A track tensioner pushes its idler fork forward with a screw, and this piece closes the fork's stem and takes the thrust. The stem is a 50 mm square tube with a 42 mm square opening and a 2 mm chamfer round its end. The screw has a 20 mm body whose shoulder pushes on the piece; ahead of the shoulder is a 15 mm journal, 20 long, with a 10 mm neck, 9 wide, centred 9 mm from the shoulder. The screw must turn freely, push with 4.4 kN and also draw the fork back. Stem and piece together enter a guide that is 51 mm square inside. Grease and some mud are present; 400 a year.

Thrust, a free-turning journal and a way to pull back are all round features, so this is a turned piece in S235, which welds to the tube.

A spigot of 41.5 mm, 12 long, centres it in the opening. The boss behind is 48 mm across and 18 long: it lands on the tube's walls, is welded at the tube's chamfer, and still passes the 51 mm guide.

The bore is 16 mm for a 15 mm journal, so the screw floats and carries no side load. Its shoulder bears on the end face between 17 and 20 mm diameter, 87 mm², so 4.4 kN gives 50 MPa.

One radial M8 thread, 9 mm from that face, takes a set screw that stands in the journal's neck. It draws the fork back when the tension screw is turned the other way.

The part in build123d (millimetres):

```python
"""Stem plug."""

import math
from build123d import *

PLUG_D, PLUG_BOSS, PLUG_IN, PLUG_OUT, PLUG_BORE = 41.5, 48, 12, 18, 16
KEEPER = 8


def outline(points):
    """A face inside corner points (x, y) or (x, y, radius)."""
    with BuildSketch(mode=Mode.PRIVATE) as face:
        with BuildLine():
            Polyline([p[:2] for p in points], close=True)
        make_face()
        for x, y, radius in (p for p in points if len(p) == 3):
            fillet(face.vertices().sort_by_distance((x, y, 0))[0], radius)
    return face.sketch if face.sketch.faces()[0].normal_at().Z > 0 else Sketch([-face.sketch.faces()[0]])


def half_section(points):
    """The face that a round piece is revolved from: points (radius, z) or (radius, z, corner radius)."""
    return Plane.XZ * outline(points)


def drill(at, along, diameter, depth, point=False):
    """Takes a hole out of the piece being built; point leaves the drill's cone at its end."""
    r = diameter / 2
    tip = depth + (r / math.tan(math.radians(59)) if point else 0)
    revolve(Plane(at, z_dir=along).location * half_section([(0, 0), (r, 0), (r, depth), (0, tip)]), Axis(at, along), mode=Mode.SUBTRACT)


with BuildPart() as plug:
    r, boss, bore = PLUG_D / 2, PLUG_BOSS / 2, PLUG_BORE / 2
    revolve(half_section([(bore, -PLUG_IN), (r - 1, -PLUG_IN), (r, 1 - PLUG_IN), (r, 0), (boss, 0), (boss, PLUG_OUT - 1), (boss - 1, PLUG_OUT),
                          (bore + 0.5, PLUG_OUT), (bore, PLUG_OUT - 0.5)]), Axis.Z)
    drill((boss, 0, PLUG_OUT / 2), (-1, 0, 0), KEEPER, boss)

result = plug.part
```
